Please design the load-carrying body of a linear guide carriage. It straddles a rail 20 mm wide and 18 mm high.

Measure x from the middle, y from the rail's foot and z from mid-length.

- **Balls:** 3.969 mm, in rows at x ±9.99, y 12.01 and 17.99, touching the body outward at 45 degrees. They return at x ±17.99, same heights, in 4.47 mm passages.
- **Table:** top at y 30, sides at x ±22, one of them locating. Four M5 screws at 32 × 36 mm, 6 mm of full thread.
- **End caps:** pegs 4.4 mm in diameter and 1.5 long at x ±11, y 25; M2 screws through them reach 6 mm in.
- **Ball retainers:** M2 screws from below, at x 0, y 21, z ±10 and x ±13.8, y 6.7, z ±20.

Peak load is 16.8 kN per row on two rows. Length may reach 61 mm. We need 200,000 a year, interchangeable.

Contact pressure decides the material and the length. I use 20MnCr5, case-hardened in the channel and soft at the threads.

At 50.8 mm long, with a 0.02 mm crown and a lead-in at each end, 41.4 mm of raceway is fully loaded. Ten balls alone would share 16.8 kN at about 4,380 MPa, over the limit of 4,200. But that load squeezes each ball by some 0.037 mm between rail and body, more than the crown falls away, so one more ball on each crown takes about three quarters of a full share. 16.8 kN / 11.5 is 1,460 N per full share, which gives about 4,180 MPa, only just within the limit. The grooves have a radius of 0.52 ball diameters.

At 200,000 a year a cold-drawn U profile pays. It is sawn, machined, hardened and ground, so everything except holes, raceways and end chamfers is one section all along. That includes the ledges at x ±9.7, which carry the lower grooves further under their balls.

The top pads and the datum strip stand 0.3 mm proud, to keep grinding short. The bridge is 8.7 mm thick at mid-width.

The M5 core holes stop 0.9 mm above the return bores. The outer retainer screw holes stop 1.5 mm from the lower raceways.

The model, in CadQuery:

```python
"""Body."""

from math import cos, radians, sin, tan
import cadquery as cq

RAIL_W, RAIL_H, RIDGE_Y = 20, 18, 12  # a ridge on each side, from RIDGE_Y to the top
RAIL_GROOVE = 2
BALL_D = 3.969  # each body is gauged and takes the grade, in steps of 0.001, that gives the preload
PRELOAD = 0.002  # squeeze of each ball between rail and body
RACE_R, CONTACT = 0.52 * BALL_D, 45  # grooves of rail and body
CROWN, CROWN_L = 0.02, 4  # the raceways fall away toward both ends, so that a ball takes up its load gradually
LEAD_L, LEAD_ANGLE = 0.7, 30  # leads the balls from the turn onto the crown
ROW_SINK = (RAIL_GROOVE - BALL_D / 2) * sin(radians(CONTACT))  # the balls lie on the bottoms of the rail's grooves
ROW_X, ROW_PITCH, RIDGE_MID = RAIL_W / 2 - ROW_SINK, RAIL_H - RIDGE_Y - 2 * ROW_SINK, (RAIL_H + RIDGE_Y) / 2
PASSAGE_D, TURN_R = 4.47, 4  # reamed return bores and turns, 0.5 wider than a ball
WIDTH, HEIGHT, LENGTH = 44, 30, 50.8
SKIRT_Y, ROOF_Y = 6.1, 21
CHANNEL_W, ROOF_W = 20.6, 17
LEDGE_X, LEDGE_Y = 9.7, 9.4  # carries each lower raceway on under its balls, past their contact at full load
SEAT_Y, SEAT_X, SEAT_BEVEL = 6.7, 16, 0.7  # rebate under each skirt; its shoulder keeps the retainer off the balls
CORNER, EDGE = 1.1, 0.3
RELIEF = 0.3  # the ground pads stand this much proud
TOP_RELIEF_W = 15
DATUM_Y, LAND_Y, BACK_PAD_Y = 22, 14, 25  # the datum strip is on the +x side
MOUNT_X, MOUNT_Z = 32, 36  # square block 20 top: four M5, with 6 of full thread
MOUNT_D, MOUNT_PITCH, MOUNT_DEEP, MOUNT_SINK = 5, 0.8, 6, 6
TAP_LEAD, TAP_ROOM = 2, 1.6  # pitches of a bottoming tap's lead, and of flat-bottomed core hole under its tip
SCREW_D = 2
SCREW_PITCH = 0.4
SCREW_SINK = 2.2
SHORT_THREAD = 2.1
LONG_THREAD = 6.5
END_SCREW_X, PORT_Y = 11, HEIGHT - 5
STRIP_SCREW_X, STRIP_SCREW_PITCH, ROOF_SCREW_PITCH = 13.8, 40, 20
PEG_SEAT_D = 4.5
PEG_SEAT_DEEP = 2


def both_sides(half):
    """Points of the +x side, followed by their mirror images in reverse order."""
    return [*half, *[(-x, y) for x, y in reversed(half)]]


QUARTERS = [(x, y) for x in (1, -1) for y in (1, -1)]
RETURNS = [(x * (ROW_X + 2 * TURN_R), RIDGE_MID + y * ROW_PITCH / 2) for x, y in QUARTERS]
RACE_SHIFT = RACE_R - BALL_D / 2 + PRELOAD
RACES = [(x * (ROW_X - RACE_SHIFT * cos(radians(CONTACT))),
          RIDGE_MID + y * (ROW_PITCH / 2 - RACE_SHIFT * sin(radians(CONTACT)))) for x, y in QUARTERS]
RACE_PROFILE = [(RACE_R, 0), (RACE_R, LENGTH / 2 - LEAD_L - CROWN_L), (RACE_R + CROWN, LENGTH / 2 - LEAD_L)]  # as ground, from the middle
LEAD_R = RACE_R + CROWN + LEAD_L * tan(radians(LEAD_ANGLE))
END_SCREWS = [(x, PORT_Y) for x in (END_SCREW_X, -END_SCREW_X)]


def raceway():
    """The room of a raceway: straight in the middle, crowned and chamfered at each end."""
    half = [*RACE_PROFILE[1:], (LEAD_R, LENGTH / 2), (0, LENGTH / 2)]
    profile = [*half, *[(r, -z) for r, z in reversed(half)]]
    return cq.Workplane("XZ").polyline(profile).close().revolve(360, (0, 0, 0), (0, 1, 0))


def tap_depths(pitch, thread):
    """How deep the tap's tip and the core drill go for this length of full thread."""
    return thread + TAP_LEAD * pitch, thread + (TAP_LEAD + TAP_ROOM) * pitch


def tapped_hole(d, pitch, thread, sink):
    """The room of a countersunk blind thread, from z = 0 downward."""
    core, (tapped, drilled) = d - pitch, tap_depths(pitch, thread)
    profile = [(0, 0), (0, -drilled), (core / 2, -drilled), (core / 2, -tapped),
               (d / 2, -tapped), (d / 2, (d - sink) / 2), (sink / 2, 0)]
    return cq.Workplane("XZ").polyline(profile).close().revolve(360, (0, 0, 0), (0, 1, 0)).val()


# a rectangle from the skirts up, with cut corners
body = (
    cq.Workplane("XY", origin=(0, SKIRT_Y, -LENGTH / 2))
    .rect(WIDTH, HEIGHT - SKIRT_Y, centered=(True, False))
    .extrude(LENGTH)
    .edges("|Z").chamfer(CORNER)
    .faces("|Z").edges().chamfer(EDGE)
)

# the drawn bar's section without its raceways
side = WIDTH / 2
channel = [(SEAT_X + SEAT_BEVEL, SKIRT_Y), (SEAT_X, SKIRT_Y + EDGE), (SEAT_X, SEAT_Y), (CHANNEL_W / 2 + EDGE, SEAT_Y),
           (CHANNEL_W / 2, SEAT_Y + EDGE), (LEDGE_X, LEDGE_Y), (LEDGE_X, RIDGE_Y), (CHANNEL_W / 2, RIDGE_Y),
           (CHANNEL_W / 2, ROOF_Y - (CHANNEL_W - ROOF_W) / 2), (ROOF_W / 2, ROOF_Y)]
top_relief = [(TOP_RELIEF_W / 2 - RELIEF, HEIGHT - RELIEF), (TOP_RELIEF_W / 2 + RELIEF, HEIGHT + RELIEF)]
datum_relief = [(side, LAND_Y), (side, DATUM_Y), (side - RELIEF, DATUM_Y - RELIEF), (side - RELIEF, LAND_Y + RELIEF)]
back_relief = [(-side, SKIRT_Y), (RELIEF - side, SKIRT_Y), (RELIEF - side, BACK_PAD_Y - RELIEF), (-side, BACK_PAD_Y)]
for outline in (both_sides(channel), both_sides(top_relief), datum_relief, back_relief):
    body = body.cut(cq.Workplane("XY", origin=(0, 0, -LENGTH / 2)).polyline(outline).close().extrude(LENGTH))

# return bores
body = (
    body.faces(">Z").workplane(origin=(0, 0, 0))
    .pushPoints(RETURNS).hole(PASSAGE_D)
    .faces("|Z").edges("%CIRCLE").chamfer(EDGE / 2)
)

# raceways
for x, y in RACES:
    room = raceway()
    if x > 0:
        room = room.rotate((0, 0, 0), (0, 0, 1), 180)
    body = body.cut(room.translate((x, y, 0)))

# peg seats and screws at both ends
end_thread = tapped_hole(SCREW_D, SCREW_PITCH, LONG_THREAD, SCREW_SINK)
for end in (1, -1):
    plane = cq.Workplane(cq.Plane(origin=(0, 0, end * LENGTH / 2), xDir=(end, 0, 0), normal=(0, 0, end)))
    body = (
        body.copyWorkplane(plane)
        .pushPoints(END_SCREWS)
        .cskHole(PEG_SEAT_D, PEG_SEAT_D + 2 * EDGE, 90, PEG_SEAT_DEEP)
    )
    body = (
        body.copyWorkplane(plane)
        .pushPoints(END_SCREWS)
        .cutEach(lambda loc: end_thread.moved(loc), True)
    )

# mounting threads in the top
mount_thread = tapped_hole(MOUNT_D, MOUNT_PITCH, MOUNT_DEEP, MOUNT_SINK)
body = (
    body.copyWorkplane(cq.Workplane("ZX", origin=(0, HEIGHT, 0)))
    .rarray(MOUNT_Z, MOUNT_X, 2, 2)
    .cutEach(lambda loc: mount_thread.moved(loc), True)
)

# threads in the skirts and the roof, from below
short_thread = tapped_hole(SCREW_D, SCREW_PITCH, SHORT_THREAD, SCREW_SINK)
body = (
    body.copyWorkplane(cq.Workplane("XZ", origin=(0, SEAT_Y, 0)))
    .rarray(2 * STRIP_SCREW_X, STRIP_SCREW_PITCH, 2, 2)
    .cutEach(lambda loc: short_thread.moved(loc), True)
)
body = (
    body.copyWorkplane(cq.Workplane("XZ", origin=(0, ROOF_Y, 0)))
    .pushPoints([(0, ROOF_SCREW_PITCH / 2), (0, -ROOF_SCREW_PITCH / 2)])
    .cutEach(lambda loc: short_thread.moved(loc), True)
)

result = body
```
